We need the part that an indoor rocking horse rolls on. There are two per horse, 20,000 a year, and one piece should serve either side.

Take the floor contact at mid-length, at rest, as datum. Two cross boards butt against the runner's upright inner face. Each board's end is 66 mm long fore and aft and 15 mm high, with rounded ends, centred 191 mm ahead of or behind the datum and 44.5 mm up.

The loaded horse has its centre of mass about 410 mm up. A child who leans 100 mm forward shouldn't tilt it by more than 10 degrees, and something must check the swing before the horse reaches its tips. The horse may be 750 mm long.

On a sideways slope one runner may carry the whole 500 N test load. Children touch it, and it rolls on dry indoor floors.

The lean sets the radius: tan(tilt) = 100/(R - 410), so R = 1050 gives 9 degrees.

I rout the runner from 18 mm plywood and lacquer it. It is 680 long and 54 deep, which leaves about 14 mm of wood below each board's end and 15 above. Near each tip the lower edge turns out into a lobe about 7 proud of the arc. It lands at 11.7 degrees; a shallower lobe would allow more swing but hold less firmly.

Each board takes one M6 bolt through the runner, with its countersunk head in a counterbore 1 deep, and two dowels 40 apart that stop the board turning. The dowel holes are 11.5 deep, so they stay hidden from outside. The outline is the same fore and aft, so one piece fits both sides. Long edges are rounded to 2.

The part in FreeCAD (millimetres):

```python
"""Runner. Inner face at x = 0; the same piece serves both sides."""

from math import sqrt

import FreeCAD as App
import Part
from FreeCAD import Vector

PLY = 15  # cross boards, seat and backrest
PANEL = 18  # runners, head and rear legs
EDGE = 2  # radius of the edges that a child touches
BOLT_CLEAR = 6.5
BOLT_BORE = 12
DOWEL = 6
DOWEL_IN_FACE = 11
DOWEL_ROOM = 0.5
FACE_HOLE = DOWEL_IN_FACE + DOWEL_ROOM
RUNNER_LENGTH = 680
RUNNER_RADIUS = 1050
RUNNER_DEPTH = 54
RUNNER_SINK = 1  # depth of the bolts' counterbores
LOBE_Z, LOBE_BLEND, LOBE_RADIUS, TIP_RADIUS = 46, 60, 12, 36
BOARD_Y = 191
BOARD_TOP = 52
BOARD_Z = BOARD_TOP - PLY / 2
BOARD_DOWEL_PITCH = 40
LEFT, RIGHT = 1, -1
SIDES = (RIGHT, LEFT)

RUNNER_BOLTS = [(y, BOARD_Z) for y in (-BOARD_Y, BOARD_Y)]
RUNNER_DOWELS = [(y + s * BOARD_DOWEL_PITCH / 2, z) for y, z in RUNNER_BOLTS for s in SIDES]

X_AXIS = Vector(1, 0, 0)


def round_corners(part, corners):
    """Rounds a panel's corners, each given as (y, z, radius)."""
    for y, z, radius in corners:
        corner = Vector(PANEL / 2, y, z)
        edge = min(part.Edges, key=lambda e: e.CenterOfMass.distanceToPoint(corner))
        part = part.makeFillet(radius, [edge])
    return part


def runner_blank():
    end, inner = RUNNER_LENGTH / 2, RUNNER_RADIUS - RUNNER_DEPTH
    blend = sqrt(RUNNER_RADIUS**2 - (RUNNER_RADIUS - LOBE_Z) ** 2)
    top = RUNNER_RADIUS - sqrt(inner**2 - end**2)
    blend_left, blend_right = Vector(0, -blend, LOBE_Z), Vector(0, blend, LOBE_Z)
    lobe_left, lobe_right = Vector(0, -end, LOBE_Z), Vector(0, end, LOBE_Z)
    tip_left, tip_right = Vector(0, -end, top), Vector(0, end, top)
    outline = [
        Part.Arc(blend_left, Vector(0, 0, 0), blend_right),
        Part.LineSegment(blend_right, lobe_right),
        Part.LineSegment(lobe_right, tip_right),
        Part.Arc(tip_right, Vector(0, 0, RUNNER_DEPTH), tip_left),
        Part.LineSegment(tip_left, lobe_left),
        Part.LineSegment(lobe_left, blend_left),
    ]
    wire = Part.Wire([curve.toShape() for curve in outline])
    blank = Part.Face(wire).extrude(X_AXIS * PANEL)
    for s in SIDES:
        blank = round_corners(blank, [(s * blend, LOBE_Z, LOBE_BLEND), (s * end, LOBE_Z, LOBE_RADIUS), (s * end, top, TIP_RADIUS)])
    return blank


runner = runner_blank()
outline_edges = [e for e in runner.Edges if abs(e.CenterOfMass.x - PANEL / 2) > PANEL / 4]
runner = runner.makeFillet(EDGE, outline_edges)

# Countersunk bolt holes, counterbored below the outer face
seat = PANEL - RUNNER_SINK
sink = BOLT_BORE / 2  # height of the full 90 degree cone
for y, z in RUNNER_BOLTS:
    runner = runner.cut(Part.makeCylinder(BOLT_BORE / 2, RUNNER_SINK, Vector(seat, y, z), X_AXIS))
    runner = runner.cut(Part.makeCylinder(BOLT_CLEAR / 2, PANEL, Vector(0, y, z), X_AXIS))
    runner = runner.cut(Part.makeCone(0, BOLT_BORE / 2, sink, Vector(seat - sink, y, z), X_AXIS))

# Blind dowel holes in the inner face
for y, z in RUNNER_DOWELS:
    runner = runner.cut(Part.makeCylinder(DOWEL / 2, FACE_HOLE, Vector(0, y, z), X_AXIS))

result = runner
Part.show(result)
```
